A humanoid's head, under 1 kg, nods on a drive at one side of its neck. One part connects the two.

Origin on the nodding axis; x along it, y back, z up.
- Drive output: a 25 mm disc with its flat end at x 26.5. Three M3 screws and a 3 mm dowel sit a quarter turn apart on a 14 mm circle, the dowel straight below the axis.
- Head: a plastic rib whose side face is at x 25. Two 2.9 mm tapping screws enter it at (y, z) = (-45, 108) and (-15, 108).
- The neck's skin leaves a slot from x 24.2 to 31.8, in which the part swings 30° each way.
- The drive can give 15 N m at its peak, and somebody may push the head sideways just as hard.
- 100 a year, indoors.

The drive's output ends at x 26.5 and the head's rib at x 25, so a flat plate does the job without a bend: a recess 1.5 mm deep takes up the difference and centres the plate on the output. The neck's slot is 7.6 mm wide. I make the plate 6 mm thick, which leaves 0.8 mm on each side.

Its outline is a taut band from a 16 mm radius round the drive to 7 mm radii at the head's two screws. That spreads it toward the top, where the screws stand 30 mm apart and keep the head from twisting.

A long window takes weight out of the middle. The strips beside it are at least 8.7 mm wide. At its upper end they measure 18.8 mm together, and a sideways 15 N m gives 15,000 / (18.8 x 6² / 6) = 133 MPa. Aluminium 7075 bears that with ample margin.

The plate is milled, since the drive's end needs a true 25 mm pilot, a reamed dowel hole and sunk screw heads that stay inside the slot.

The part in CadQuery (millimetres):

```python
"""Head plate."""

import math
import cadquery as cq

CLEAR = {2: 2.4, 2.5: 2.9, 3: 3.4, 4: 4.5, 5: 5.5, 6: 6.6}
SINK = {2: 4.4, 2.5: 5, 3: 6, 4: 7.6, 5: 9.5, 6: 11}
PILOT = 1.5  # depth of the recess that centres a bracket on an output flange
RUN_GAP = 1  # between the plate that holds a module and the bracket that it turns

# the small module
PLATE, FLANGE, TUBE = 4, 25, 5
OUT_SCREW, OUT_SCREWS, OUT_CIRCLE, DOWEL = 3, 3, 14, 3

NECK_PITCH_DRIVE = 20  # x of the module's origin; its output faces +x
CROWN_SCREWS = ((-45, 108), (-15, 108))


def polar(radius, degrees, centre=(0, 0)):
    return centre[0] + radius * math.cos(math.radians(degrees)), centre[1] + radius * math.sin(math.radians(degrees))


def belt(x, *wheels):
    """The outline that a belt takes round circles (y, z, radius), listed anticlockwise, at x."""
    following = wheels[1:] + wheels[:1]
    spans = []
    for a, b in zip(wheels, following):
        spans.append(math.degrees(math.atan2(b[1] - a[1], b[0] - a[0]) - math.acos((a[2] - b[2]) / math.dist(a[:2], b[:2]))))
    outline = cq.Workplane("YZ", origin=(x, 0, 0)).moveTo(*polar(wheels[0][2], spans[-1], wheels[0]))
    for a, b, on, off in zip(wheels, following, spans[-1:] + spans[:-1], spans):
        middle, end = (polar(a[2], on + (off - on) % 360 * f, a) for f in (0.5, 1))
        outline = outline.threePointArc(middle, end).lineTo(*polar(b[2], off, b))
    return outline.close()


inner = NECK_PITCH_DRIVE + PLATE + RUN_GAP  # where the driven bracket begins
seat = inner + PILOT + OUT_SCREW / 2  # where the heads of the output screws bear
top = seat + OUT_SCREW  # the outer face of the bracket
spots = [polar(OUT_CIRCLE / 2, 360 / (OUT_SCREWS + 1) * k - 90) for k in range(OUT_SCREWS + 1)]  # the dowel, then the screws

plate = belt(inner, (0, 0, 16), (*CROWN_SCREWS[1], 7), (*CROWN_SCREWS[0], 7)).extrude(top - inner)
window = belt(NECK_PITCH_DRIVE, (-10, 36, 8), (-25, 88, 11)).extrude(top - NECK_PITCH_DRIVE)

result = (
    plate.cut(window)
    # the face that bolts to the module's output: a pilot, the cable hole, the dowel hole and sunk screw holes
    .copyWorkplane(cq.Workplane("YZ", origin=(inner, 0, 0)))
    .circle(FLANGE / 2)
    .cutBlind(PILOT)
    .copyWorkplane(cq.Workplane("YZ", origin=(top, 0, 0)))
    .hole(TUBE + 1.5)
    .copyWorkplane(cq.Workplane("YZ", origin=(top, 0, 0)))
    .pushPoints(spots[:1])
    .hole(DOWEL + 0.02)
    .copyWorkplane(cq.Workplane("YZ", origin=(top, 0, 0)))
    .pushPoints(spots[1:])
    .cboreHole(CLEAR[OUT_SCREW], SINK[OUT_SCREW], top - seat)
    .copyWorkplane(cq.Workplane("YZ", origin=(top, 0, 0)))
    .pushPoints(CROWN_SCREWS)
    .hole(CLEAR[3])
)
```
